The waist belt of a powered exoskeleton keeps a suit of about 10 kg from sliding down. Ten a year, each shared by several wearers.

- Waists run from 850 to 1,000 mm, inside 11 mm of padding fixed to the belt's inner side. On the wearer's left its outer 5 mm start about 295 mm from the belt's end; in front of that the inner 6 mm hang free, and the belt's right end slides in between.
- Each hip fitting has four M4 screws, 44 mm apart along the belt and 40 mm up. They clamp through metal spacers 7 mm across, on a backing plate inside the belt, 62 mm long. On the largest waist its centre lies 255 mm round from the middle of the back; on the smallest, about 210 mm.
- A controller with the same pattern sits at the middle of the back.
- A front buckle on 38 mm webbing carries the pull. The belt's ends must stay in line under it, with two 1 mm layers of hook-and-loop tape between them.
- The belt must not fold or sag under the fittings. Rain, sweat and sun.

Soft webbing would roll over under fittings that hang outside it. The belt is stiffened fabric, 3 mm thick and 72 mm high, cut to length and formed to the waist. That height leaves 12 mm of fabric beyond each screw hole.

The holes are 7.4 mm, so the spacers pass through and the screws clamp on these; fabric under a screw would creep and let it loosen. At each hip there are five columns of holes, 22 mm apart. A fitting spans two pitches, so it has three places and can move back by 44 mm, from 255 to 211 mm.

One end is a flap. The other is a tongue that slides behind it as the waist gets smaller. The tongue is made straight, and the fabric bends inward by 5 mm, the belt's thickness and two layers of tape, wherever the flap ends. With a joggle formed into the tongue, the flap would lie flat only on waists above about 990 mm. Below that the joggle would slide in behind the flap, by 141 mm on the smallest waist, and hold the tapes about 4 mm apart. The model shows the belt as worn at its longest, with the bend spread over the 44 mm before the hook tape. Its radius there is 99 mm, about that of the waist's own curves, and it is not formed in. With the belt at its longest the two still overlap by 64 mm.

The model, in OpenSCAD:

```openscad
// Belt, about the middle of its height: x to the wearer's left, y backward, z up. The middle of the back lies at x = 0, y = 123.

$fn = 180;

HIP_X = 193;
TOE_OUT = 8;
LEFT = 1;
RIGHT = -1;
SIDES = [LEFT, RIGHT];
HIP_PLATE_Z = -8.05;
HIP_PLATE_T = 6;
BELT_H = 72;
BELT_T = 3;
BELT_SIDE = [56, 38];
BELT_BACK_R = 102;
BELT_FRONT_R = 92;
BELT_FLAP_X = 6;
BELT_TONGUE_X = 70;
BELT_PATCH_X = -50;  // where the tongue's hook tape begins
BELT_PATCH_T = 1;
BELT_COLUMNS = 5;
BELT_SCREWS = [40, 44];
BELT_HOLE_D = 7.4;

function polar(r, angle) = r * [cos(angle), sin(angle)];

// A station is [point, heading]; a step is a length, or [radius, degrees to the left].
function move(station, step) =
    is_list(step)
        ? [station[0] + polar(2 * step[0] * sin(abs(step[1]) / 2), station[1] + step[1] / 2), station[1] + step[1]]
        : [station[0] + polar(step, station[1]), station[1]];

function portion(step, share) = is_list(step) ? [step[0], share * step[1]] : share * step;

// Stations along a path, with the arcs divided into facets.
function walk(station, steps, k = 0) =
    k == len(steps) ? [station] :
    let (n = is_list(steps[k]) ? ceil($fn * abs(steps[k][1]) / 360) : 1)
    concat(
        [for (i = [0 : n - 1]) move(station, portion(steps[k], i / n))],
        walk(move(station, steps[k]), steps, k + 1)
    );

function length_of(step) = is_list(step) ? step[0] * abs(step[1]) * PI / 180 : step;

// The station so far along a path.
function station_at(station, steps, along, k = 0) =
    let (l = length_of(steps[k]))
    along <= l || k == len(steps) - 1
        ? move(station, portion(steps[k], along / l))
        : station_at(move(station, steps[k]), steps, along - l, k + 1);

// Faces to the right of the path, with x along it.
module beside(start, steps, along) {
    station = station_at(start, steps, along);
    translate(station[0]) rotate(station[1]) rotate([90, 0, 0]) children();
}

// The edge view of a bent strip whose middle follows the path.
module strip(start, steps, thick) {
    stations = walk(start, steps);
    n = len(stations);
    polygon(concat(
        [for (s = stations) s[0] + polar(thick / 2, s[1] - 90)],
        [for (i = [n - 1 : -1 : 0]) stations[i][0] + polar(thick / 2, stations[i][1] + 90)]
    ));
}

BELT_SIDE_AT = [HIP_X, 0] + polar(HIP_PLATE_Z - HIP_PLATE_T - BELT_T / 2, TOE_OUT);
BELT_FRONT = move(move([BELT_SIDE_AT, TOE_OUT - 90], BELT_SIDE[0]), [BELT_FRONT_R, -90 - TOE_OUT])[0];
BELT_BACK = move(move([BELT_SIDE_AT, TOE_OUT + 90], BELT_SIDE[1]), [BELT_BACK_R, 90 - TOE_OUT])[0];

// From the left end of the flat front round the back to its right end.
front_arc = [BELT_FRONT_R, 90 + TOE_OUT];
back_arc = [BELT_BACK_R, 90 - TOE_OUT];
side = BELT_SIDE[0] + BELT_SIDE[1];
belt_loop = [front_arc, side, back_arc, 2 * BELT_BACK[0], back_arc, side, front_arc];

// The left end is a flap, lined with loop tape. The right end is a tongue with a hook patch, which slides behind it, outside the free layer of padding, as far as the fixed layer.
// The buckle carries the pull; the tapes keep the ends in line. The girth inside the padding closes from 1050 to 830; for the last 25 of that the left hip fitting stands in its middle or rear place, so that its backing plate clears the tongue.
// The tongue is made straight. It is drawn as worn, where the fabric bends inward by its own thickness and two layers of tape; this bend is not formed in.
run = BELT_FRONT[0] + BELT_PATCH_X;
inward = BELT_T + 2 * BELT_PATCH_T;
turn = 2 * atan(inward / run);
bend_r = run / (2 * sin(turn));
belt_path = concat(
    [BELT_FRONT[0] - BELT_FLAP_X],
    belt_loop,
    [[bend_r, turn], [bend_r, -turn], BELT_TONGUE_X - BELT_PATCH_X]
);

// Where the columns of screw holes lie along the loop. On a smaller waist each hip fitting is set one or two columns further back.
pitch = BELT_SCREWS[1] / 2;
whole = 2 * (length_of(front_arc) + side + length_of(back_arc) + BELT_BACK[0]);
left_columns = [for (k = [0 : BELT_COLUMNS - 1]) length_of(front_arc) + BELT_SIDE[0] + (k - 1) * pitch];
belt_columns = concat(
    left_columns,
    [whole / 2 - pitch, whole / 2 + pitch],
    [for (along = left_columns) whole - along]
);

module belt() {
    difference() {
        linear_extrude(height = BELT_H, center = true)
            strip([[BELT_FLAP_X, BELT_FRONT[1]], 0], belt_path, BELT_T);
        for (along = belt_columns)
            beside([BELT_FRONT, 0], belt_loop, along)
                for (s = SIDES)
                    translate([0, s * BELT_SCREWS[0] / 2, 0])
                        cylinder(d = BELT_HOLE_D, h = 2 * BELT_T, center = true);
    }
}

belt();
```
